Inside a robot's turning shoulder, the cables that roll round the swing axis end in a clamp, and a conduit to the upper arm begins close by. One bracket must hold both and turn with the shoulder. Heights are above the base's underside, radii from the swing axis, in mm.

- Cable clamp: hangs below the bracket, its 40 x 56 foot against a face at height 232, with two M6 screws at radius 160, 38 apart.
- Shoulder wall: a flat inner face at radius 192, with 6.6 holes at heights 256 and 312. The screws come from outside.
- Conduit clamp: a 70 x 24 foot, held by the same two screws on the inner side.
- The deck above starts at height 323.
- Cable pull about 100 N, swinging ±160°.
- 300 a year.

The two clamps sit on faces at right angles, one level and one upright, so a single fold is the whole design. The bracket is 4 mm S235 sheet, laser-cut, bent once and powder-coated.

Its width is 56, that of the cable clamp's foot. The level leg runs from radius 140 to the wall at 192. The bend takes the last 8, so the 40 long foot lies on flat sheet. Two M6 threads are tapped in this leg, because there is no room for a spanner on top once the conduit is in; four turns of thread are enough for 100 N.

The upright leg ends at height 321, just under the deck. Its two plain holes match the wall's, so that one pair of screws passes through wall, bracket and conduit clamp into nuts. The bracket therefore needs no fixing of its own.

CAD program (build123d, mm):

```python
"""Harness bracket."""

from collections import namedtuple
from functools import cache
from build123d import *

PITCH = {3: 0.5, 4: 0.7, 5: 0.8, 6: 1, 8: 1.25, 10: 1.5, 12: 1.75, 16: 2, 20: 2.5}
TAP_DRILL = {3: 2.5, 4: 3.3, 5: 4.2, 6: 5, 8: 6.8, 10: 8.5, 12: 10.2, 16: 14, 20: 17.5}
CLEAR = {3: 3.4, 4: 4.5, 5: 5.5, 6: 6.6, 8: 9, 10: 11, 12: 13.5, 16: 17.5, 20: 22}
SUNK_HEAD = 13.44  # ISO 10642 M6
Holes = namedtuple("Holes", "face spots d depth kind sink over fine", defaults=("plain", None, 0, None))
Holes.__doc__ = "A pattern of holes under a face whose z points out of the metal. kind: plain, blind, countersunk, reamed, tapped or tapped through; sink: a counterbore (d, depth); over: metal above the face; fine: a fine thread's pitch."
UP, DOWN = Rot(0, 0, 0), Rot(180, 0, 0)
RIGHT = Rot(90, 0, 0)
AHEAD = Rot(0, 90, 0)
SHEET_T, SHEET_R = 4, 4
BASE_FLOOR = 24
LOOP_LOW = 46
LOOP_HIGH = 210
CLAMP_ANGLE = 5
CLAMP_R = 160
CLAMP_H, CLAMP_FOOT = LOOP_LOW - BASE_FLOOR, (40, 56, 4)
CLAMP_TAPS = Holes(Rot(0, 0, CLAMP_ANGLE) * Pos(0, 0, BASE_FLOOR), ((CLAMP_R, 19), (CLAMP_R, -19)), 6, BASE_FLOOR, "tapped through")
SADDLE_SPOTS = ((28, 0), (-28, 0))
CARRIER_R = 192
CARRIER_Z = LOOP_HIGH + CLAMP_H
CARRIER_TOP = 321
CARRIER_TAPS = Holes(Pos(0, 0, CARRIER_Z) * DOWN, CLAMP_TAPS.spots, 6, SHEET_T, "tapped through")
CARRIER_HOLES = Holes(Pos(CARRIER_R, 0, 284) * AHEAD, SADDLE_SPOTS, CLEAR[6], SHEET_T)
FROM_BASE = (Align.CENTER, Align.CENTER, Align.MIN)
CUT = Mode.SUBTRACT


def rod(d, z0, z1, frame=UP, mode=Mode.ADD, spots=((0, 0),)):
    """A cylinder along the frame's z."""
    with Locations(*[frame * Pos(x, y, min(z0, z1)) for x, y in spots]):
        Cylinder(d / 2, abs(z1 - z0), align=FROM_BASE, mode=mode)


def cone(d0, z0, d1, z1, frame=UP, mode=Mode.ADD, spots=((0, 0),)):
    (z0, d0), (z1, d1) = sorted(((z0, d0), (z1, d1)))
    with Locations(*[frame * Pos(x, y, z0) for x, y in spots]):
        Cone(d0 / 2, d1 / 2, z1 - z0, align=FROM_BASE, mode=mode)


def block(x, y, z, frame=UP, mode=Mode.ADD):
    """A box between (from, to) on each axis; a single size is centred."""
    x, y, z = (sorted(v) if isinstance(v, tuple) else (-v / 2, v / 2) for v in (x, y, z))
    with Locations(frame * Pos(x[0], y[0], z[0])):
        Box(x[1] - x[0], y[1] - y[0], z[1] - z[0], align=(Align.MIN,) * 3, mode=mode)


def drill_depth(holes):
    """A blind thread is drilled three pitches deeper."""
    return holes.depth + (3 * PITCH[holes.d] if holes.kind == "tapped" else 0)


def drilled(*patterns):
    for holes in patterns:
        rod(holes.d, holes.over, -holes.depth, holes.face, CUT, holes.spots)
        if holes.kind == "tapped":
            rod(TAP_DRILL[holes.d], -holes.depth, -drill_depth(holes), holes.face, CUT, holes.spots)
        if holes.kind == "blind":
            cone(holes.d, -holes.depth, 0, -holes.depth - 0.3 * holes.d, holes.face, CUT, holes.spots)
        if holes.kind == "countersunk":
            cone(SUNK_HEAD + 2 * holes.over, holes.over, holes.d, (holes.d - SUNK_HEAD) / 2, holes.face, CUT, holes.spots)
        if holes.sink:
            rod(holes.sink[0], holes.over, -holes.sink[1], holes.face, CUT, holes.spots)


def fold(edge, width, leg):
    """A square bend and its leg: the edge's x runs along the bend's outer corner, the sheet lies toward +y under z = 0, and the leg hangs down."""
    outer = SHEET_R + SHEET_T
    with BuildSketch(Plane(edge * Pos(width[0], 0, 0) * Rot(0, 0, 90) * RIGHT)) as side:
        with BuildLine():
            RadiusArc((outer, 0), (0, -outer), -outer)
            Polyline((0, -outer), (0, -leg), (SHEET_T, -leg), (SHEET_T, -outer))
            RadiusArc((SHEET_T, -outer), (outer, -SHEET_T), SHEET_R)
            Line((outer, -SHEET_T), (outer, 0))
        make_face()
    extrude(side.sketch, amount=width[1] - width[0], dir=Plane(edge).x_dir)


@cache
def make_harness_bracket():
    with BuildPart() as bracket:
        length, width, _ = CLAMP_FOOT
        block((CLAMP_R - length / 2, CARRIER_R - SHEET_R - SHEET_T), width, (CARRIER_Z, CARRIER_Z + SHEET_T))
        fold(Pos(CARRIER_R, 0, CARRIER_Z) * Rot(0, 0, -90) * DOWN, (-width / 2, width / 2), CARRIER_TOP - CARRIER_Z)
        drilled(CARRIER_TAPS, CARRIER_HOLES)
    return bracket.part


result = make_harness_bracket()
```
